Design the body of a hand-set needle valve for process gas: argon, oxygen, dilute hydrogen or methane, 0.2 bar over room pressure at the inlet and vacuum beyond.

The stem runs along z, and the seat's face is the origin. The seat is a plastic ring, 5.04 outside, 2 bore and 3 long, below the origin. The stem's 4.95 journal must be guided right above it. When shut, the needle's tip reaches z -5.1. Gas enters from -x and leaves toward +x, each way through a tubular end 14.29 outside, on the x axis. The inlet's end is a spigot 1.5 long, with a shoulder 17 across behind it that stands on the body's face. A bonnet 12 outside, with the stem's thread, sits on +z, its end at z 8.5. All three are joined gas-tight for good. Seat, guide and thread must be in line, or the needle rubs. Shutting takes about 0.15 N m. One per furnace.

Three permanent gas-tight joints mean welds, so the body is 316 stainless, milled from square bar to 24 x 18 x 20 with its long edges rounded 5.

Each neighbour gets a socket 1.5 deep and 0.1 over its size, which places it for welding; the bonnet's is only 1.1 deep at its sides, where the body is rounded. Round the 14.4 sockets at least 1.8 of face is left. The outlet's seam has all of it. The inlet's shoulder covers 1.3 and leaves only 0.5 at the body's sides, so there the seam must melt the shoulder's edge and the body's together.

One 5 mm bore, open to the bonnet and ending at z -3, holds the seat by a press of 0.04 and guides the journal with 0.05 of play. I cut it after welding, through the bonnet and in one clamping with the stem's thread, so heat can't pull them out of line.

Below the seat a 2.5 well goes to z -7 and clears the needle's tip by 1.9. The inlet drilling meets the well at z -5; the outlet leaves at z 1.75, above the seat. All gas must therefore pass the needle.

CAD program (CadQuery, mm):

```python
"""Valve body. The stem lies along z, with the seat at the origin; gas enters under the seat from -x and leaves over it toward +x."""

from math import radians, tan
import cadquery as cq

BONNET_THREAD_D = 12
SOCKET, SOCKET_PLAY = 1.5, 0.1  # depth and play of the seats that place welded pieces
PIPE_D = 14.287
GAS_WAY = 2.5
VALVE_L = 24
VALVE_W = 20
VALVE_H = 18
VALVE_R = 5
WELL_L = 7
INLET_OFF = -5
OUTLET_OFF = 1.75
GUIDE_BORE = 5
ORIFICE_L = 3


def drill(plane, origin, d, depth):
    """A round cutter that runs from origin along the normal of the plane."""
    return cq.Workplane(plane, origin=origin).circle(d / 2).extrude(depth)


half = VALVE_L / 2
body = cq.Workplane("XY").box(VALVE_L, VALVE_H, VALVE_W).edges("|X").fillet(VALVE_R)

# Sockets for the pipes and the bonnet
body = (
    body.cut(drill("YZ", (-half, 0, 0), PIPE_D + SOCKET_PLAY, SOCKET))
    .cut(drill("YZ", (half, 0, 0), PIPE_D + SOCKET_PLAY, -SOCKET))
    .cut(drill("XY", (0, 0, VALVE_W / 2), BONNET_THREAD_D + SOCKET_PLAY, -SOCKET))
)

body = body.cut(drill("XY", (0, 0, -ORIFICE_L), GUIDE_BORE, VALVE_W))

# The well ends in the point of a 140 degree drill
r = GAS_WAY / 2
well = (
    cq.Workplane("XZ")
    .polyline([(0, 0), (r, 0), (r, -WELL_L), (0, -WELL_L - r * tan(radians(20)))])
    .close()
    .revolve(360, (0, 0, 0), (0, 1, 0))
)
body = body.cut(well)

# The inlet opens into the well, the outlet into the guide bore
body = body.cut(drill("YZ", (-half, 0, INLET_OFF), GAS_WAY, half))
body = body.cut(drill("YZ", (half, 0, OUTLET_OFF), GAS_WAY, -half))

result = body
```
